Pipework on a furnace lid takes cooled spent gas past valves and gauges to a burner. Many of its fittings stand close together and need a short connecting piece.

- Fittings: elbows, tees and valves with Rp1/2 internal threads to ISO 7-1. In all but two valves, the mouth is 28 mm from the centre and the thread takes up 13 mm of pipe.
- Distance between the centres of two joined fittings: 100 mm.
- Gas: ammonia, hydrogen and nitrogen at up to 5 kPa. Joints must not leak, and copper alloys are ruled out.
- The hardest-worked piece lies level and holds out a branch with a gauge and a cock. The branch weighs about 22 N, centred 135 mm from the middle of the supporting fitting.
- It must be possible to grip the piece with a pipe wrench and to undo it.
- The surroundings are dry hall air.
- Volume: 280 a year.

The length follows from the fittings. Each pipe end stops 28 − 13 = 15 mm from a fitting's centre, so 100 mm between centres leaves 100 − 2 × 15 = 70 mm.

The piece is sawn from ordinary half-inch steel pipe, 21.3 × 2.6 mm, and threaded R1/2 at both ends. Mild steel is enough for cooled, dry gas at this pressure, contains no copper, and is painted against rust.

Each thread is 13 mm long with 2 mm of run-out. That leaves 40 mm of plain pipe in the middle, 44 mm being visible between the fittings, so a wrench can grip without touching the threads. The taper threads seal with paste and can be undone.

The weakest section is the thread's root at the fitting's mouth, about 18.6 mm across over a 16.1 mm bore. The branch bends it with 22 × (135 − 28) = 2,350 N mm, and 2,350 / 281 gives 8 MPa. The wall left under the thread is therefore ample.

The model, in OpenSCAD:

```openscad
// Nipple.

$fn = 96;

// ISO 7-1: taper R1/2 in Rp1/2 of EN 10241 fittings, sealed with PTFE paste; drawn at the gauge diameter
d = 21.3;
wall = 2.6;
thread = 20.96;
deep = 13;
reach = 28;

RUN_OUT = 2;
BYPASS_X = 100;
MAKE_UP = reach - deep;  // from a fitting's centre to the end of its pipe
NIPPLE_L = BYPASS_X - 2 * MAKE_UP;
eps = 0.01;

module ring(outside, inside, height) {
    linear_extrude(height)
        difference() {
            circle(d = outside);
            circle(d = inside);
        }
}

// Cuts the pipe thread on each end of a tube.
module threaded(length) {
    difference() {
        children();
        for (z = [-eps, length - deep - RUN_OUT])
            translate([0, 0, z])
                ring(d + 2, thread, deep + RUN_OUT + eps);
    }
}

threaded(NIPPLE_L)
    ring(d, d - 2 * wall, NIPPLE_L);
```
